The top of a round pool cleaner closes its dirt tray, lets two lamps shine out and carries a sealed pod below and a turning head above; 30,000 a year. From the tray's rim plane and the central axis: it fits over tongues of 160.7 mm radius, and seals on a filter 3.5 mm up, near 152 mm radius, inside 22 mm bosses that rise 12 mm, 131 mm out on x and 135 mm on y. It must not seat a quarter turn out. Four 25.6 mm wide latches on the diagonals hook 5 mm up at 158.4 mm radius; the pod's four screws sit there too, at 80 mm radius, 36 mm up. The head, 149.2 mm across, turns in an 88 mm hole through 3.5 mm, 54.5 mm up, and its pawl needs stops at 94 mm on ±y, 71 mm up. A rope on the head pulls 100 N, 56 mm off-centre. Trapped air must escape.

Lamps below and knocks at the poolside ask for clear PC, and so many fixings in one shell ask for moulding. The wall is 3.5 mm throughout, as the head's bearing needs. With the rope off-centre, the deck's edge sees about 1.2 N/mm at a 30 mm lever, or 18 MPa, which PC carries.

- The deck is sunk in the crown, with a radius of 76 mm, about 1.2 mm clear of the head.
- The pawl's stops are 9 mm posts, cored from below to 2.3 mm walls so that they don't sink.
- A fence inside, 2.5 mm thick at its foot, presses on the filter and bends in round the bosses and latches.
- Each latch has a recess with a 2 mm bead to hook over.
- Two ribs pass 1.5 mm inside the bosses on y. Turned by a quarter, they land on those on x, and the top stands 6 mm high.
- A 2.5 mm hole in each of four shallow grooves lets air out.

The part in FreeCAD (millimetres):

```python
"""Dome, the right way up. The origin is on the central axis, 58 mm below the tray's rim plane."""

import FreeCAD as App
import Part
from FreeCAD import Vector
from math import cos, radians, sin, sqrt, tan

DRAFT = 1.0
FINE_DRAFT = 0.6  # ribs, bosses and bores
MEDIUM, LARGE = 2.9, 3.9
PILOT = {MEDIUM: 2.4, LARGE: 3.3}
BOSS = {MEDIUM: 7.0, LARGE: 9.0}
RADIUS = 165
WALL = 3.5  # tray and dome
RIB = 2.4
RIM_Z = 58
SIDE_WHEEL_AT = 135
SOCKET_D, SOCKET_TOP = 22, 70
CLIP_AT = 160
CLIP_W = 25.6
CLIP_GAP = CLIP_W + 0.8
CLIP_SEAT_R = 161.8
RECESS_BACK = 143
RECESS_Z = 61
BEAD_R = 158.4
BEAD_Z = 63
DOME_R, DOME_ARC_CENTRE, DOME_ARC_R = 164.6, (-47.5, -183), 324.5
DECK_R, DECK_Z, DECK_BORE_R = 76, 112.5, 44
GROOVE_W, GROOVE_DEPTH, GROOVE_FROM = 7.5, 2, 81
POST_AT, POST_D, POST_TOP = 94, 9, 129
AIR_HOLE_AT, AIR_HOLE_D = 105.5, 2.5  # in each groove, at the top of the gallery outside the fence
FENCE_R, FENCE_T, NOTCH_AT, NOTCH_HALF = 152, 2.5, 135, 23
SCALLOP_AT, SCALLOP_R, SCALLOP_FLARE, SCALLOP_CORNER = 125, 24, 25, 16
POD_SCREW_R = 80
KEY_RIB_L, KEY_RIB_GAP, KEY_RIB_DROP = 8, 1.5, 6  # two ribs pass inside the tray's bosses on y, and land on those on x if the top is turned by a quarter
FRAME_T = 3.5
FILTER_TOP = RIM_Z + FRAME_T
POD_WALL = 3
POD_TOP = 91
LID_TOP = POD_TOP + POD_WALL
HEAD_Z = 116

Z_AXIS = Vector(0, 0, 1)


def slope(angle):
    return tan(radians(angle))


def polar(r, angle, centre=(0, 0)):
    return centre[0] + r * cos(radians(angle)), centre[1] + r * sin(radians(angle))


def outline(*points, z=None):
    """A closed wire through points, level at z or else on the XZ plane. [through, end] is an arc."""
    def place(p):
        return Vector(p[0], 0, p[1]) if z is None else Vector(p[0], p[1], z)

    edges = []
    last = place(points[0])
    for point in (*points[1:], points[0]):
        if isinstance(point, list):
            through, end = place(point[0]), place(point[1])
            edges.append(Part.Arc(last, through, end).toShape())
            last = end
        elif (place(point) - last).Length > 1e-6:
            edges.append(Part.LineSegment(last, place(point)).toShape())
            last = place(point)
    return Part.Wire(edges)


def rounded(a, b, centre, arc_r, radius):
    """Start, middle and end of the arc that rounds the corner of line a-b, on its left, with a circle about centre."""
    a, b, centre = Vector(*a), Vector(*b), Vector(*centre)
    along = (b - a).normalize()
    left = Vector(-along.y, along.x, 0)
    offset = a + left * radius - centre
    t = offset.dot(along)
    pivot = offset + along * (sqrt(t ** 2 - offset.dot(offset) + (arc_r - radius) ** 2) - t)
    out = Vector(pivot).normalize()
    pivot = pivot + centre
    return pivot - left * radius, pivot + (out - left).normalize() * radius, pivot + out * radius


def peg(d, start, end, draft=FINE_DRAFT):
    """A boss or core pin along z, of diameter d at its free end and thicker toward its start."""
    length = abs(end - start)
    return Part.makeCone(d / 2 + length * slope(draft), d / 2, length, Vector(0, 0, start), Vector(0, 0, end - start))


def pilot(screw, mouth, bottom):
    """The core pin of a screw's hole; it has the pilot's size half way down."""
    return peg(PILOT[screw] - abs(bottom - mouth) * slope(FINE_DRAFT), mouth, bottom)


def plate(w, l, radius, at):
    x, y, r = w / 2, l / 2, radius
    if radius:
        c = r * (1 - sqrt(0.5))
        wire = outline((r - x, -y), (x - r, -y), [(x - c, c - y), (x, r - y)],
                       (x, y - r), [(x - c, y - c), (x - r, y)],
                       (r - x, y), [(c - x, y - c), (-x, y - r)],
                       (-x, r - y), [(c - x, c - y), (r - x, -y)], z=0)
    else:
        wire = outline((-x, -y), (x, -y), (x, y), (-x, y), z=0)
    return wire.translated(Vector(*at))


def drafted(w, l, radius, at, height, angle=DRAFT):
    """A prism on a level plate that narrows away from it by the draft, or widens if that is negative."""
    d = height * slope(angle)
    far = plate(w - 2 * d, l - 2 * d, radius - d if radius else 0, (at[0], at[1], at[2] + height))
    return Part.makeLoft([plate(w, l, radius, at), far], True, True)


ON_DIAGONALS = [45 + 90 * k for k in range(4)]
ON_AXES = [90 * k for k in range(4)]
BOTH_ENDS = [0, 180]


def around(shape, angles):
    return [shape.rotated(Vector(0, 0, 0), Z_AXIS, angle) for angle in angles]


def scalloped(grow, z):
    """The line on which the dome's inner fence meets the filter, round the tray's bosses."""
    r = SCALLOP_R - grow
    start = polar(r, 90 + SCALLOP_FLARE, (SCALLOP_AT, 0))
    end = polar(60, SCALLOP_FLARE, start)
    a, b, c = rounded(start, end, (0, 0), FENCE_R + grow, SCALLOP_CORNER + grow)
    points = [(start[0], -start[1])]
    for angle in ON_AXES:
        turn = App.Rotation(Z_AXIS, angle)

        def at(x, y):
            return turn.multVec(Vector(x, y, 0))

        points += [
            [at(SCALLOP_AT - r, 0), at(*start)],
            at(a.x, a.y),
            [at(b.x, b.y), at(c.x, c.y)],
            [at(*polar(FENCE_R + grow, 45)), at(c.y, c.x)],
            [at(b.y, b.x), at(a.y, a.x)],
            at(start[1], start[0]),
        ]
    return outline(*points, z=z)


def fence_block(grow, height, angle):
    """All that is within one side of the fence, with the notches behind the latches."""
    far = grow - height * slope(angle)
    block = Part.makeLoft([scalloped(grow, FILTER_TOP), scalloped(far, FILTER_TOP + height)], True, True)
    notch = drafted(40, 2 * (NOTCH_HALF - grow), 5 - grow, (NOTCH_AT + grow + 20, 0, FILTER_TOP), height, -angle)
    return block.cut(around(notch, ON_DIAGONALS))


def dome_body(inset):
    def on_arc(r):
        return r, DOME_ARC_CENTRE[1] + sqrt((DOME_ARC_R - inset) ** 2 - (r - DOME_ARC_CENTRE[0]) ** 2)

    base = RIM_Z - inset
    foot = (DOME_R - inset, base)
    a, b, c = rounded(foot, on_arc(DOME_R - inset - 0.15), DOME_ARC_CENTRE, DOME_ARC_R - inset, max(3.5 - inset, 0.5))
    profile = outline((0, base), foot, a, [b, c], [on_arc(120), on_arc(DECK_R + inset)],
                      (DECK_R + inset - 0.3, DECK_Z - inset), (0, DECK_Z - inset))
    return Part.Face(profile).revolve(Vector(0, 0, 0), Z_AXIS, 360)


def dome_hollows(inset):
    """The four grooves and the four clip recesses; with an inset, what they take from the room inside."""
    back = RECESS_BACK + CLIP_GAP / 2

    def recess_outline(half, z):
        return outline((back, half), [(back - half, 0), (back, -half)], (RADIUS + 5, -half), (RADIUS + 5, half), z=z)

    groove = drafted(100, GROOVE_W + 2 * inset, 0, (GROOVE_FROM - inset + 51, 0, RIM_Z - 1), 62, -DRAFT)
    floor = dome_body(GROOVE_DEPTH + inset)
    grooves = [g.cut(floor) for g in around(groove, ON_AXES)]
    half = CLIP_GAP / 2 + inset
    bottom = RECESS_Z - 1.2 * inset
    recess = Part.makeLoft([recess_outline(half, bottom), recess_outline(half + 30 * slope(DRAFT), bottom + 30)], True, True)
    return grooves + around(recess, ON_DIAGONALS)


fence = fence_block(FENCE_T / 2, 48, -FINE_DRAFT).cut(fence_block(-FENCE_T / 2, 48, FINE_DRAFT))

room = dome_body(WALL).cut(dome_hollows(WALL))
room = room.cut(fence)
pod_boss = peg(BOSS[LARGE], HEAD_Z, LID_TOP).translated(Vector(POD_SCREW_R, 0, 0))
room = room.cut(around(pod_boss, ON_DIAGONALS))
# the ribs that key the top to the tray
key_rib_at = SIDE_WHEEL_AT - SOCKET_D / 2 - KEY_RIB_GAP - KEY_RIB_L / 2
key_rib = drafted(RIB, KEY_RIB_L, 0, (0, key_rib_at, SOCKET_TOP - KEY_RIB_DROP), 30, -FINE_DRAFT)
room = room.cut(around(key_rib, BOTH_ENDS))

bead_half = CLIP_GAP / 2 + 1
bead = Part.Face(outline((BEAD_R - 0.5, RECESS_Z), (CLIP_SEAT_R, RECESS_Z), (CLIP_AT + 0.1, BEAD_Z), (BEAD_R, BEAD_Z)))
bead = bead.translated(Vector(0, -bead_half, 0)).extrude(Vector(0, 2 * bead_half, 0))

dome = dome_body(0).cut(dome_hollows(0))
# the two posts that catch the head's pawl
post = peg(POST_D, 100, POST_TOP).translated(Vector(0, POST_AT, 0))
post_bore = peg(POST_D - 4.6, 99, POST_TOP - RIB).translated(Vector(0, POST_AT, 0))
dome = dome.fuse(around(post, BOTH_ENDS)).removeSplitter()
dome = dome.cut(around(post_bore, BOTH_ENDS))
dome = dome.cut(room)

dome = dome.fuse(around(bead, ON_DIAGONALS)).removeSplitter()
clip_seat = drafted(10, CLIP_GAP - 0.2, 0, (CLIP_SEAT_R + 5, 0, RIM_Z - 1), RECESS_Z - RIM_Z + 1)
dome = dome.cut(around(clip_seat, ON_DIAGONALS))
pod_screw = pilot(LARGE, LID_TOP, LID_TOP + 17.5).translated(Vector(POD_SCREW_R, 0, 0))
dome = dome.cut(around(pod_screw, ON_DIAGONALS))

dome = dome.cut(Part.makeCylinder(DECK_BORE_R, 200))
air_hole = Part.makeCylinder(AIR_HOLE_D / 2, 200, Vector(AIR_HOLE_AT, 0, 0))
dome = dome.cut(around(air_hole, ON_AXES))

result = dome.removeSplitter()
Part.show(result)
```
